We need a short outlet port that connects a pump's base to a customer's KF25 backing line. Take the flat mounting face on the base as zero, in mm. The base has a 30 mm bore, 7.5 deep, with a 0.6 chamfer at its mouth, leading to a 24 mm gas passage, and two M4 threads 48 apart on the horizontal centre line. The flat is sunk into the base, whose rim stands up to 16.5 in front of it; the customer's clamp ring has to close clear of that rim. The recess follows the top and sides of the port's foot 1 mm away and is open at the bottom. The pump's foot plane is 21 below the port's centre.

The outer end is a standard KF25 flange: 40 outside, 3 mm rim, 15 degree back taper, recess 26.2 by 2.5. Inside is rough vacuum with clean gas, outside is air, so the atmosphere presses it inward with about 70 N. It must come off for cleaning. Volume is 3,000 a year.

The port is a body of revolution with a non-round foot, so I turn it from 6061-T6 and mill the foot afterwards. The bore is 24 mm up to the flange's recess, matching the passage, and the tube wall is 2 mm.

A spigot 7 mm long enters the base with 0.03 mm of radial play. It carries a 2 mm O-ring in a groove that leaves 1.5 mm, a squeeze of 25%. The seal is radial, so the screws only hold the port in place and two M4 are enough.

The foot is a rhombus with rounded corners, 4 mm thick and 38 mm tall, which stays above the foot plane. It widens only towards the screws. The neck flares into it but stays 2 mm clear of the screw heads. Total length from the face is 38 mm: the flange's taper starts at 33.4, about 17 mm beyond the base's rim, so a clamp ring closes clear of the rim. Below, it needs more room than the base gives: a KF25 clamp is about 55 mm across and reaches 6 to 7 mm below the foot plane. The pump therefore can't stand flat on a bench with its line connected; it needs feet at least 10 mm high in the M8 threads under the base, or a frame that stops short of the port.

CAD program (build123d, mm):

```python
"""Outlet."""

from math import cos, radians, tan
from build123d import *

EDGE = 0.4
PLAY = 0.03
SPIGOT_H = 7
GROOVE_W = {2: 2.7, 2.5: 3.3}  # by the O-ring's cord
OUTLET_L = 38
OUTLET_BORE_R = 12
OUTLET_SPIGOT_R = 15
OVAL_W = 38
OVAL_FLANK = 40
OVAL_END_R = 11
OVAL_SIDE_R = 39
OVAL_T = 4
OUTLET_SCREWS = [(-24, 0), (24, 0)]
KF_R, KF_RIM, KF_TUBE_R, KF_RECESS_R, KF_RECESS_H, KF_TAPER = 20, 3, 14, 13.1, 2.5, 15  # KF25
CUT = Mode.SUBTRACT


def outline(points):
    """A face through (x, y) or (x, y, corner radius)."""
    with BuildSketch() as sketch:
        Polygon(*[p[:2] for p in points], align=None)
        for x, y, r in (p for p in points if any(p[2:])):
            fillet(sketch.vertices().sort_by_distance((x, y, 0))[0], r)
    return sketch.face()


def turned(outside, inside, grooves=()):
    """Revolves the section between two profiles, less outside grooves (root radius, middle height, width)."""
    revolve(Plane.XZ * outline(outside + inside[::-1]), Axis.Z)
    for r, z, w in grooves:
        revolve(Plane.XZ * outline([(r, z - w / 2), (r + 4, z - w / 2), (r + 4, z + w / 2), (r, z + w / 2)]), Axis.Z, mode=CUT)


def oval(grow=0):
    """The outlet's foot: a rhombus with rounded corners."""
    flank = radians(OVAL_FLANK)
    r0, r1 = OVAL_END_R + grow, OVAL_SIDE_R + grow
    y = OVAL_W / 2 + grow - r1 + r1 / cos(flank)
    return [(y / tan(flank), 0, r0), (0, y, r1), (-y / tan(flank), 0, r0), (0, -y, r1)]


KF_BACK = OUTLET_L - KF_RIM - (KF_R - KF_TUBE_R) * tan(radians(KF_TAPER))
OUTLET_SPIGOT = [(OUTLET_SPIGOT_R - EDGE, -SPIGOT_H), (OUTLET_SPIGOT_R - PLAY, EDGE - SPIGOT_H), (OUTLET_SPIGOT_R - PLAY, 0)]
OUTLET_NECK = [(OVAL_W / 2 - 0.5, OVAL_T), (KF_TUBE_R, OVAL_T + 6, 20), (KF_TUBE_R, KF_BACK), (KF_R, OUTLET_L - KF_RIM), (KF_R, OUTLET_L)]
OUTLET_IN = [(OUTLET_BORE_R, -SPIGOT_H), (OUTLET_BORE_R, OUTLET_L - KF_RECESS_H), (KF_RECESS_R, OUTLET_L - KF_RECESS_H), (KF_RECESS_R, OUTLET_L)]
OUTLET_GROOVE = (OUTLET_SPIGOT_R - 1.5, -3.8, GROOVE_W[2])

with BuildPart() as part:
    with BuildSketch():
        add(outline(oval()))
        Circle(KF_TUBE_R, mode=CUT)
        with Locations(*OUTLET_SCREWS):
            Circle(2.25, mode=CUT)
    extrude(amount=OVAL_T)
    turned(OUTLET_SPIGOT + OUTLET_NECK, OUTLET_IN, [OUTLET_GROOVE])

result = part.part
```
